A 49 g satellite antenna stands on a leaning carbon mast beside a drone's top plate. This part holds the mast and must be stiff.

Datum: top of a battery rail, midway between two screw holes; x outward, z up.

- M3 screws at x = 0, y = ±9 mm, shared with the rail.
- Rail 3 mm thick, ending at x = 4.5 mm. Top plate's surface at z = -3 mm, its edge at x = 8 mm, 6 mm thick.
- A side cover below has its top at z = -9.2 mm. A notch in it at y = 0, 4 mm wide and reaching out to x = 12 mm, lets the antenna's lead into the body.
- Mast: 10 mm outside, 8 mm bore. Its axis passes through (16, 0, 0) and leans 31.5 degrees outward. The antenna sits about 70 mm up.
- A printed stalk of about 35 g carries the antenna. It is bonded over the mast, and its flange onto this part's top, from x = 8.2 mm outward.
- The antenna's plug, 6.2 x 4.2 mm, goes down the mast and out below.
- Excitation: 51 to 100 Hz, and 137 Hz at full load. The first natural frequency should lie above these.
- 100 a year.

Stiffness decides this part, since antenna, stalk and mast, about 90 g together, hardly load it. A printed foot would flex at its screws, so I mill it from 6061.

It rests on two levels. A 3 mm flange lies on the rail under the screws, and a step stands on the plate between the rail and the plate's edge. The step takes the outward tilt close to the mast, where a flange alone would bend. Outside the edge the block is 11.8 mm deep and stops 0.4 mm above the side cover. It is 34 mm wide.

The mast is bonded in a 10.1 mm seat, about 8.7 mm deep along its axis, and stops on a shoulder. Below that an 8 mm hole continues the mast's bore. The plug measures 7.5 mm across its corners, so it passes through before the foot is screwed down. I estimate the first frequency of foot, mast, stalk and antenna at 148 Hz. That leaves a small margin over 137 Hz and needs a test.

The model, in FreeCAD:

```python
"""Stalk foot. It is screwed down on the rail and stands with a step on the deck. The mast stops on a shoulder, and the lead goes on beside the deck's edge."""

import FreeCAD as App
import Part
from FreeCAD import Vector

DECK_T = 6
HALF = 107
CLEAR = {2: 2.2, 2.5: 2.7, 3: 3.2, 4: 4.2}
GLUE_GAP = 0.1
PACK_X = 52.5
RAIL_T = 3
RAIL_OFFSET = 6
RAIL_FLANGE = 4.5
RAIL_SCREWS_Y = (-72, -9, 9, 72)
LUG_SPAN = 81
STALK_FROM = 16
STALK_TO = 51
STALK_H = 57
STALK_FOOT_T, STALK_FOOT_X, STALK_FOOT_HALF, STALK_FOOT_R, STALK_FOOT_GAP = 3, (-4, 27), 17, 3, 0.2
MAST_D, MAST_BORE, MAST_L, MAST_IN = 10, 8, 74, 5.2  # a carbon tube stiffens the printed stalk, and the antenna's plug passes its bore

STALK_X = PACK_X + LUG_SPAN / 2 + RAIL_OFFSET
MAST_AXIS = Vector(STALK_TO - STALK_FROM, 0, STALK_H).normalize()
MAST_END = Vector(STALK_FROM, 0, 0) - MAST_AXIS * MAST_IN

STALK_EDGE_X, STALK_FOOT_LOW = HALF - STALK_X + STALK_FOOT_GAP, STALK_FOOT_GAP - RAIL_T - DECK_T

inner, outer = STALK_FOOT_X
part = Part.makeBox(outer - inner, 2 * STALK_FOOT_HALF, STALK_FOOT_T - STALK_FOOT_LOW, Vector(inner, -STALK_FOOT_HALF, STALK_FOOT_LOW))
part = part.makeFillet(STALK_FOOT_R, [e for e in part.Edges if e.BoundBox.ZLength > 1])

for x, z in ((RAIL_FLANGE + STALK_FOOT_GAP, 0), (STALK_EDGE_X, -RAIL_T)):
    height = RAIL_T + DECK_T
    part = part.cut(Part.makeBox(outer, 2 * STALK_FOOT_HALF, height, Vector(x - outer, -STALK_FOOT_HALF, z - height)))

for y in RAIL_SCREWS_Y[1:3]:
    part = part.cut(Part.makeCylinder(CLEAR[3] / 2, STALK_FOOT_T, Vector(0, y, 0)))

part = part.cut(Part.makeCylinder((MAST_D + GLUE_GAP) / 2, MAST_L, MAST_END, MAST_AXIS))
part = part.cut(Part.makeCylinder(MAST_BORE / 2, MAST_L, MAST_END, MAST_AXIS * -1))

result = part
Part.show(result)
```
